This part joins a prosthetic hand to its forearm and is the axle on which the hand turns. Measured back from the hand's flat nylon wrist face, a plastic bush of 16 mm bore runs from 3.05 to 15.05 mm. A sprung steel slide lies from 18.9 to 21.9 mm; its edge rests 6.55 mm from the axis, draws back to 8.45 mm, and must hold the hand on. A power socket begins at 27.8 mm. Its mating plug screws in by M8 x 0.75, 6 mm long, with a 1.5 mm head, and its two wires run on into the hand. A lock pin comes within 17 mm of the axis beside the wrist face. The hand hangs 5 kg on it, as 49 N of pull or 7 N m of bending. It should not flop when unlocked. Yearly need: 200.

Everything here is round about one axis, so it is turned from bar. Aluminium 7075 keeps weight off the end of the arm.

The 33 mm flange stays 0.5 mm clear of the lock pin. It is 3 mm thick, and four countersunk M3 screws on a 12.5 mm radius hold it to the hand, their heads sunk clear of the bush.

The shank is 15.95 mm in the 16 mm bush. A groove 13.45 mm across takes a 1.5 mm O-ring, squeezed by about 15 %, which brakes the wrist. At this groove the 7.2 mm wire bore leaves 219 mm³ of section modulus, so 7 N m, plus 49 N times the 9 mm from the wrist face, gives 34 MPa.

A second groove, 13 mm across and 3.3 mm wide, takes the slide. The nose tapers to 12 mm and pushes the slide aside as the hand goes in. The end is tapped for the plug.

The model, in CadQuery:

```python
"""Hand stem."""

import math
import cadquery as cq


def cos(degrees):
    return math.cos(math.radians(degrees))


def sin(degrees):
    return math.sin(math.radians(degrees))


def polar(radius, degrees):
    return radius * cos(degrees), radius * sin(degrees)


M3_CLEAR = 3.4
M3_COUNTERSINK = 6.8
FOREARM_ROWS = [(-22, 0, 27), (-48, -1, 27.5), (-76, -2.5, 28), (-104, -4, 28), (-132, -4.5, 29), (-160, -5, 31.5)]
RING_REAR = FOREARM_ROWS[0][0]
STEM_D, STEM_PLAY, STEM_FLANGE_D, STEM_FLANGE_T = 16, 0.05, 33, 3
STEM_GROOVE_D, STEM_GROOVE_W, STEM_END, STEM_NOSE_D, STEM_NOSE_L, STEM_BORE = 13, 3.3, -26, 12, 2.8, 7.2
STEM_SCREWS = [polar(12.5, a) for a in (30, 150, 210, 330)]
FRICTION_GROOVE = (13.45, 2)
FRICTION_X = -9
PLUG_THREAD = 8
PLUG_THREAD_L = 6
DOWN = (0, 0, -1)


def turned(*points):
    """A solid of revolution about z through (radius, z) points."""
    return cq.Workplane("XZ").polyline(points).close().revolve(360, (0, 0, 0), (0, 1, 0))


def sleeve(bore, outside, length):
    return cq.Workplane("XY").circle(outside / 2).circle(bore / 2).extrude(length)


r, groove, flange = (STEM_D - STEM_PLAY) / 2, STEM_GROOVE_D / 2, STEM_FLANGE_D / 2
core = STEM_BORE / 2
stem = turned((core, 0), (flange, 0), (flange, -STEM_FLANGE_T), (r, -STEM_FLANGE_T), (r, RING_REAR + STEM_GROOVE_W), (groove, RING_REAR + STEM_GROOVE_W),
              (groove, RING_REAR), (r, RING_REAR), (r, STEM_END + STEM_NOSE_L), (STEM_NOSE_D / 2, STEM_END), (PLUG_THREAD / 2, STEM_END),
              (PLUG_THREAD / 2, STEM_END + PLUG_THREAD_L + 2), (core, STEM_END + PLUG_THREAD_L + 2))
stem = stem.cut(
    sleeve(FRICTION_GROOVE[0], STEM_D + 1, FRICTION_GROOVE[1]).translate((0, 0, FRICTION_X - FRICTION_GROOVE[1] / 2))
)
flange_rear = cq.Workplane(cq.Plane(origin=(0, 0, -STEM_FLANGE_T), xDir=(1, 0, 0), normal=DOWN))
stem = (
    stem.copyWorkplane(flange_rear)
    .pushPoints(STEM_SCREWS)
    .cskHole(M3_CLEAR, M3_COUNTERSINK, 90, depth=STEM_FLANGE_T)
)

result = stem
```
